- Carries two small wheels in the foot of a walking toy. Each toy has four, so 400,000 a year.
- Datum: middle of the foot, along the axle.
- Bearings: plastic notches 2.2 mm wide, open at the top, from 2.8 to 5.6 on both sides. Plastic blades above them, from 3.5 to 4.5, keep the axle in with 0.1 mm of play and take the weight.
- Wheels: 12 mm, plastic, from 6.4 to 10.4, with blind 1.92 mm bores that end at 9.6. They turn with the axle.
- On half of the axles a plastic ratchet, 3.4 mm wide with a 1.92 mm bore, sits in the middle and must stay there.
- Load: up to 8 N on one wheel, weight and drive push together; 7 N of it acts at the tread.
- Dry floors indoors, some dust.

Headed wire is the cheapest way to a pin with a shoulder at this number, and one axle for all four places saves a second tool. The bearings and bores ask for 2 mm, and soft C10C is strong enough. The weight presses the axle up against the blades. Even with all 8 N that way at the wheel's middle, 3.9 mm outside the blade, bending is 31.2 N mm over 0.785 mm³, or 40 MPa.

It is 19.2 mm long, so both wheels stop on its ends at the floors of their bores, and the press needs no gauge.

A collar of 3.2 mm, from 1.7 to 2.4 off the middle, stops the ratchet in its place and stays 0.4 mm clear of the bearing. The ends have 0.3 mm chamfers to start the wheels. Straight knurls at the press seats, drawn plain, take the drive's 7 N × 6 mm = 42 N mm.

The model, in build123d:

```python
"""Axle."""

import math
from build123d import *

RIB_DRAFT = 0.6
PIN_CHAMFER = 0.3
AXLE_D = 2
AXLE_COLLAR_D = 3.2
WHEEL_W = 4
WHEEL_X = 6.4
WHEEL_FLOOR = 0.8  # of its blind bore, which stops on the axle's end
RATCHET_W = 3.4
AXLE_L = 2 * (WHEEL_X + WHEEL_W - WHEEL_FLOOR)
AXLE_COLLAR = (AXLE_COLLAR_D, RATCHET_W / 2, RATCHET_W / 2 + 0.7)


def spot(axes, *values):
    return Vector(*(values[axes.index(a)] for a in "xyz"))


def tan(angle):
    return math.tan(math.radians(angle))


def outline(points, height, axes, inset=0, tilt=0):
    """A closed wire through corners, each with its radius, drawn in by inset."""
    turn = math.copysign(1, sum(a[0] * b[1] - a[1] * b[0] for a, b in zip(points, points[1:] + points[:1])))
    place = lambda p: spot(axes, p.real, p.imag, height + tilt * abs(p.imag))
    corners = []
    for before, here, after in zip(points[-1:] + points[:-1], points, points[1:] + points[:1]):
        p = complex(*here[:2])
        a, b = ((complex(*q[:2]) - p) / abs(complex(*q[:2]) - p) for q in (before, after))
        convex = math.copysign(1, turn * (b.conjugate() * a).imag)
        half = math.acos(max(-1, min(1, (a.conjugate() * b).real))) / 2
        middle = (a + b) / abs(a + b)
        p += middle * convex * inset / math.sin(half)
        if len(here) > 2 and here[2]:
            r = max(here[2] - convex * inset, 0.1)
            corners.append([p + a * r / math.tan(half), p + middle * r * (1 / math.sin(half) - 1), p + b * r / math.tan(half)])
        else:
            corners.append([p])
    edges = []
    for corner, following in zip(corners, corners[1:] + corners[:1]):
        if len(corner) > 1:
            edges.append(Edge.make_three_point_arc(*map(place, corner)))
        edges.append(Edge.make_line(place(corner[-1]), place(following[0])))
    return Wire(edges)


def turned(profile, axes="xyz", at=(0, 0), side=0):
    """A profile of (radius, height) revolved about the third axis; with side, only the half on that side of the second."""
    face = Face(outline(profile, 0, axes[0] + axes[2] + axes[1]))
    way = spot(axes, 1, 0, 0).cross(spot(axes, 0, side or 1, 0))
    return Solid.revolve(face, 180 if side else 360, Axis((0, 0, 0), way)).translate(spot(axes, *at, 0))


def peg(at, diameter, start, end, axes="xyz", draft=RIB_DRAFT):
    """A round boss or hole of that diameter at start. It narrows toward end by the draft."""
    return turned([(0, start), (diameter / 2, start), (diameter / 2 - tan(draft) * abs(end - start), end), (0, end)], axes, at)


diameter = AXLE_D
length = AXLE_L
collar = AXLE_COLLAR
point = PIN_CHAMFER

# Where plastic is pressed on, a straight knurl is rolled in; it is drawn plain
with BuildPart() as pin:
    Cylinder(diameter / 2, length)
    chamfer(pin.edges().filter_by(GeomType.CIRCLE), point)
    if collar:
        add(peg((0, 0), *collar, "xyz", 0))

result = pin.part
```
